- Magnet body of a power-off holding brake: it houses springs and coil, and draws back a steel armature.
- Datum: shaft axis and pole face, z = 0, with z rearward. The mounting seat is at z = 27.
- Armature: 41 to 106 mm in diameter, 0.12 mm ahead of the face.
- Eight springs, 8 mm outside, 24 mm long when pressing on the armature with 109 N each, evenly spaced on a 26.3 mm radius.
- Coil in its cup: 32.55 to 45.95 mm in radius, 21 mm long. Its leads leave radially at 90°, z = 15.
- Three M4 screws from the front on a 49.3 mm radius at 90°, 210° and 330°, reaching 6.3 mm in. Four from the rear on 29 mm, at 22.5° and quarter turns, reaching 6 mm in.
- Housing: 106.3 mm register; a 9.5 mm rib at 30° reaches in to a 47.7 mm radius.
- A 40 mm bearing passes through. Torque up to 29 N m.
- 20,000 a year.

The body is also the magnetic circuit, so it is low-carbon steel: S235 bar, turned, with pockets and notch milled. Zinc protects it.

The coil well is 21.5 mm deep, leaving 5.5 mm of steel behind it. To balance the springs' 8 x 109 = 870 N, that section carries about 1.2 T, which leaves room for extra pull before the steel saturates.

The springs sit inside the coil, in 8.5 mm pockets 23.88 mm deep. With the 0.12 mm gap this gives their 24 mm working length. The pockets leave about 2 mm to the well and 1.5 mm to the 41 mm bore, which lets the bearing through.

The rear screws stand between pockets. A 10.4 mm notch passes the housing's rib and clocks the body. It leaves only 1.3 mm to the well, as do the front screw holes; these are the thinnest walls. A 5 mm radial hole takes the leads.

CAD program (CadQuery, mm):

```python
"""Brake body. z runs rearward along the shaft's axis; the pole face, the brief's z = 0, lies at z = 112 here."""

import math
import cadquery as cq

LEAD_IN = 0.5
STATOR_R = 59.5
BRAKE_SEAT_Z = 139
BRAKE_SCREW_R = 29
EARTH_R = 52.5
EARTH_ANGLE = 30
BRAKE_R, BRAKE_BORE_R, BRAKE_FACE_Z, BRAKE_GAP, BRAKE_TAP, RIB_NOTCH = 53, 20.5, 112, 0.12, 8.3, 10.4
WELL_IN = 32.5
WELL_OUT = 46
WELL_DEPTH = 21.5
LEAD_HOLE, LEAD_ANGLE, LEAD_Z = 5, 90, 127
SLEEVE_AT_R = 49.3
SLEEVE_TAP = 9
SLEEVE_ANGLES = (90, 210, 330)
SPRINGS = 8
SPRING_AT_R = 26.3
SPRING_L = 24
SPRING_POCKET = 8.5
QUARTERS = (0, 90, 180, 270)


def polar(radius, angle):
    return (radius * math.cos(math.radians(angle)), radius * math.sin(math.radians(angle)))


BRAKE_SCREWS = [polar(BRAKE_SCREW_R, a + 180 / SPRINGS) for a in QUARTERS]
SLEEVES = [polar(SLEEVE_AT_R, a) for a in SLEEVE_ANGLES]
SPRING_SEATS = [polar(SPRING_AT_R, 360 / SPRINGS * i) for i in range(SPRINGS)]


def mouth(r, z, way):
    """The chamfered mouth of a bore that runs from z in the direction way."""
    return [(r + LEAD_IN, z), (r, z + way * LEAD_IN)]


def nose(r, z, way):
    """The chamfered end of a round that runs from z in the direction way."""
    return [(r - LEAD_IN, z), (r, z + way * LEAD_IN)]


def lobes(inner, outer, width, angles, z, height):
    """Radial lobes with round ends, centred at the two radii."""
    plan = cq.Workplane("XY", origin=(0, 0, z))
    result = cq.Workplane("XY")
    for angle in angles:
        lobe = (
            plan.pushPoints([polar((inner + outer) / 2, angle)])
            .slot2D(outer - inner + width, width, angle)
            .extrude(height)
        )
        result = result.add(lobe)
    return result.combine()


def bores(places, d, depth, z):
    return cq.Workplane("XY", origin=(0, 0, z)).pushPoints(places).circle(d / 2).extrude(depth)


def lead_way():
    return cq.Plane(
        origin=(*polar(WELL_OUT - 3, LEAD_ANGLE), LEAD_Z),
        xDir=(0, 0, 1),
        normal=(*polar(1, LEAD_ANGLE), 0),
    )


body = (
    cq.Workplane("XZ")
    .polyline([
        *mouth(BRAKE_BORE_R, BRAKE_FACE_Z, 1),
        (BRAKE_BORE_R, BRAKE_SEAT_Z),
        *nose(BRAKE_R, BRAKE_SEAT_Z, -1),
        *nose(BRAKE_R, BRAKE_FACE_Z, 1)[::-1],
    ])
    .close()
    .revolve(360, (0, 0, 0), (0, 1, 0))
)
body = body.cut(lobes(EARTH_R, STATOR_R, RIB_NOTCH, [EARTH_ANGLE], BRAKE_FACE_Z, BRAKE_SEAT_Z - BRAKE_FACE_Z))
body = body.cut(
    cq.Workplane("XY", origin=(0, 0, BRAKE_FACE_Z)).circle(WELL_OUT).circle(WELL_IN).extrude(WELL_DEPTH)
)
for places, d, depth in ((SPRING_SEATS, SPRING_POCKET, SPRING_L - BRAKE_GAP), (SLEEVES, 4, SLEEVE_TAP)):
    body = body.cut(bores(places, d, depth, BRAKE_FACE_Z))
body = body.cut(bores(BRAKE_SCREWS, 4, -BRAKE_TAP, BRAKE_SEAT_Z))
body = body.cut(cq.Workplane(lead_way()).circle(LEAD_HOLE / 2).extrude(15))

result = body
```
